Inside the front wheel of a small tracked robot, this gear passes the drive from a sun gear to a brush. Heights are from the inner face of the gears, outward.

1. It meshes with a sun of 48 teeth at a centre distance of 42.5 mm and a brush gear of 17 teeth at 23.125 mm. Module is 1.25, pressure angle 20 degrees. Both are at least 7.6 mm wide from height 0.
2. It turns on a fixed stainless pin of 6 mm. The pin leaves a boss whose face is at -3.2 mm. Its head, 10 mm across, fills 4.9 to 6.9 mm.
3. The turning wheel's web passes over everything at 8 mm.
4. Speed is 72 rpm, both ways. A jammed brush puts 107 N on a tooth.
5. Pool water is the only lubricant.
6. 40,000 a year.

The centre distances fix 20 teeth: 1.25 x (48 + 20) / 2 = 42.5. Acetal runs on a stainless pin in water without grease, and moulding gives the teeth without cutting.

Height is the hard part, since the pin's head must stay under the wheel's web. I sink it in a recess 3 mm below the 7.6 mm gear line, so it ends inside the gear's 7.1 mm width. A hub on the other side reaches to -3 mm. Between boss and head the gear has 0.5 mm of end play, and the long bore keeps it from tilting. The bore is 6.2 mm.

Each root corner of the teeth has a radius of 0.4 mm, which the mating teeth clear. With sharp corners a tooth would be only 1.93 mm thick at its root. A jam's 107 N, on the tip of one tooth, bends it with 99 N at 2.6 mm above the root. With 1 mm of width lost to the chamfer, the stress would be 6 x 99 x 2.6 / (6.1 x 1.93²) = 68 MPa, and the sharp corner would add to it. Acetal yields at about 65 MPa, so such a gear would not bear the jam. With the radius, the weakest section is 2.01 mm thick and 2.4 mm under the load: 6 x 99 x 2.4 / (6.1 x 2.01²) = 58 MPa. Acetal bears that in a short jam, but not as a duty.

The teeth are chamfered at the outer end, where the next gear slides into mesh. A ring groove on the inner face evens out the walls.

The model, in CadQuery:

```python
"""Idler."""

import math
import cadquery as cq

DRAFT = math.tan(math.radians(1))
FINE_DRAFT = math.tan(math.radians(0.6))  # the hub
GEAR_WIDE = 7.6
MODULE, BACKLASH = 1.25, 0.25
IDLER_TEETH = 20
IDLER_PIN_D = 6
IDLER_HUB = 3
IDLER_RECESS = 3
ROOT_R = 0.4  # in the root corners of the teeth, which would not bear a jam if sharp


def polar(r, degrees):
    return (r * math.cos(math.radians(degrees)), r * math.sin(math.radians(degrees)))


def turned(points):
    """A profile of (radius, height) revolved about an upright axis."""
    return cq.Workplane("XZ").polyline(points).close().revolve(360, (0, 0), (0, 1))


def pin(d, z0, z1, draft=0.0):
    """A cylinder, or a cone that is d across at z0 and narrows toward z1."""
    return turned([(0, z0), (d / 2, z0), (d / 2 - abs(z1 - z0) * draft, z1), (0, z1)])


def boss(d, root, tip):
    return pin(d, tip, root, -FINE_DRAFT)


def bore(d, mouth, floor, lead=0.4):
    """A cored hole with a lead-in at its mouth."""
    way = math.copysign(lead, floor - mouth)
    return turned([(0, mouth), (d / 2 + lead, mouth), (d / 2, mouth + way), (d / 2, floor), (0, floor)])


def gear_profile(teeth, addendum=1.0, dedendum=1.25, play=BACKLASH / 2):
    """Involute teeth of 20 degrees, one centred on +x."""
    pitch = MODULE * teeth / 2
    base, tip, root = pitch * math.cos(math.radians(20)), pitch + addendum * MODULE, pitch - dedendum * MODULE
    roll = lambda r: math.tan(math.acos(min(1, base / r))) - math.acos(min(1, base / r))
    half = lambda r: math.degrees((math.pi * MODULE / 2 - play) / (2 * pitch) + roll(pitch) - roll(r))
    flank = [base, pitch, tip]
    profile = cq.Workplane("XY").moveTo(*polar(root, half(root) - 360 / teeth))
    for k in range(teeth):
        middle = k * 360 / teeth
        up, down = ([polar(r, middle + way * half(r)) for r in flank] for way in (-1, 1))
        profile = (
            profile.lineTo(*polar(root, middle - half(root)))
            .lineTo(*up[0])
            .threePointArc(up[1], up[2])
            .lineTo(*down[2])
            .threePointArc(down[1], down[0])
            .lineTo(*polar(root, middle + half(root)))
        )
    return profile.close()


def toothed(teeth, wide):
    """A gear whose teeth are chamfered at their outer end, where the next gear slides into mesh."""
    tip = MODULE * (teeth / 2 + 1) + 0.2
    root = MODULE * (teeth / 2 - 1.25)
    return (
        gear_profile(teeth)
        .extrude(wide)
        .edges("|Z")
        .filter(lambda e: math.hypot(e.Center().x, e.Center().y) < root + 0.1)
        .fillet(ROOT_R)
        .intersect(turned([(0, -1), (tip, -1), (tip, wide - 1), (tip - 2, wide), (0, wide)]))
    )


rim = MODULE * IDLER_TEETH / 2 - 4.2
idler = (
    toothed(IDLER_TEETH, GEAR_WIDE - 0.5)
    .union(boss(11, 0, -IDLER_HUB))
    .cut(turned([(5.7, 0), (rim, 0), (rim - 0.2, 2), (5.9, 2)]))
    .cut(pin(2 * rim, GEAR_WIDE, GEAR_WIDE - IDLER_RECESS, draft=4 * DRAFT))
    .cut(bore(IDLER_PIN_D + 0.2, -IDLER_HUB, GEAR_WIDE))
)

result = idler
```
